Operators want their A4 test sheets at hand, upright in a plastic cover, on the outside of a control box's flat door. The door is 322 mm wide. Four threaded standoffs, 18 mm long and 7 mm across flats, stand on it at the corners of a rectangle 272 mm wide and 240 mm high, and take M4 screws from outside. The holder must let a wet hand pull the papers out at the top, and it must not fill with rain. It carries less than a kilogram. There is one on each of 120 machines a year.

The holder is a shallow tray of 1.5 mm DC01, 300 x 268 mm, laser-cut with its four rims bent toward the door. The rims are 19.5 mm high, which is the standoff plus the sheet, so they meet the door when the screws are tight.

The top rim is cut down to 11 mm and leaves a slot 8.5 mm wide for the papers. Between the standoffs there are 265 mm, enough for the 210 mm width of a sheet. Inside, the tray is 265 mm high, so a 297 mm sheet stands about 30 mm out of the slot, where fingers can take it.

The bent corners stay open instead of being welded. Rain that gets in drains through the lower two.

The part in OpenSCAD (millimetres):

```openscad
// Door pocket. Z = 0 is its outer face; papers go in behind the lip at +Y.

$fn = 96;

eps = 0.01;
sides = [1, -1];  // left, right
clear_4 = 4.5;
skin = 1.5;
pocket = [300, 268, 18];
pocket_lip = 11;
pocket_screws = [272, 240];

function corners(length, width) =
    [for (a = sides, b = sides) [a * length / 2, b * width / 2]];

function arc(centre, r, from, to, steps = $fn / 4) =
    [for (i = [0:steps])
        let (a = from + (to - from) * i / steps)
        centre + r * [cos(a), sin(a)]];

// The section of a sheet with two rims, bent to an inside radius of one thickness.
module channel(width, height, thickness) {
    bend = 2 * thickness;
    left = [-width / 2 + bend, bend];
    right = [width / 2 - bend, bend];
    polygon(concat(
        [[-width / 2, height]],
        arc(left, bend, 180, 270),
        arc(right, bend, 270, 360),
        [[width / 2, height], [width / 2 - thickness, height]],
        arc(right, thickness, 360, 270),
        arc(left, thickness, 270, 180),
        [[-width / 2 + thickness, height]]
    ));
}

// A sheet with four rims bent up and open corners.
module tray(length, width, height, thickness, d, places) {
    difference() {
        union() {
            rotate([90, 0, 0])
                linear_extrude(width - 4 * thickness, center = true)
                    channel(length, height, thickness);
            rotate([90, 0, 90])
                linear_extrude(length - 4 * thickness, center = true)
                    channel(width, height, thickness);
        }
        for (place = places)
            translate([place[0], place[1], -eps])
                cylinder(d = d, h = thickness + 2 * eps);
    }
}

length = pocket[0];
height = pocket[1];
depth = pocket[2];

difference() {
    tray(length, height, depth + skin, skin,
         clear_4, corners(pocket_screws[0], pocket_screws[1]));
    translate([-length / 2 - eps, height / 2 - skin - eps, pocket_lip])
        cube([length + 2 * eps, skin + 2 * eps, depth + skin - pocket_lip + eps]);
}
```
